On the 25 mm end of a cam shaft, an M12 end bolt clamps a crank and a flat cam toward a ball bearing with up to 40 kN, and this piece passes that force on to the bearing's inner ring. From the ring's face, which is 32 mm in outside diameter, the fixed bearing housing reaches out to 2 mm with a 40 mm bore, and the turning cam's back must lie at 3 mm. One goes into each breaker, 600 a year.

Without a distance piece the cam would be drawn against the fixed housing. A plain ring 3 mm long holds it 1 mm clear.

Its outside is 32 mm, the same as the bearing's inner ring, so it presses on almost all of that ring's face and on nothing that stands still. The bore is 25.1 mm and slides over the shaft.

Within its 0.3 mm outer chamfers, the ring's face is about 280 mm², but the bearing, a 6005, has a corner of 0.6 to 1 mm round its bore, which leaves 200 to 235 mm² in contact. The bolt's 40 kN therefore gives 170 to 200 MPa there, which C45 carries without being hardened. I turn and bore it from tube, as little metal then has to be cut away, and zinc-plate it.

The model, in FreeCAD:

```python
"""Crank collar."""

import FreeCAD as App
import Part
from FreeCAD import Vector

SHAFT_D = 25
BEARING_W = 12
SLIP = 0.1
FRONT_W = 96
FLAG_CAM_W = 111
CRANK_COLLAR_D = 32

width = FLAG_CAM_W - FRONT_W - BEARING_W
bore = SHAFT_D + SLIP
edge = 0.3

collar = Part.makeCylinder(CRANK_COLLAR_D / 2, width)
rims = [e for e in collar.Edges if isinstance(e.Curve, Part.Circle)]
collar = collar.makeChamfer(edge, rims)
collar = collar.cut(Part.makeCylinder(bore / 2, width + 2, Vector(0, 0, -1)))

result = collar
Part.show(result)
```
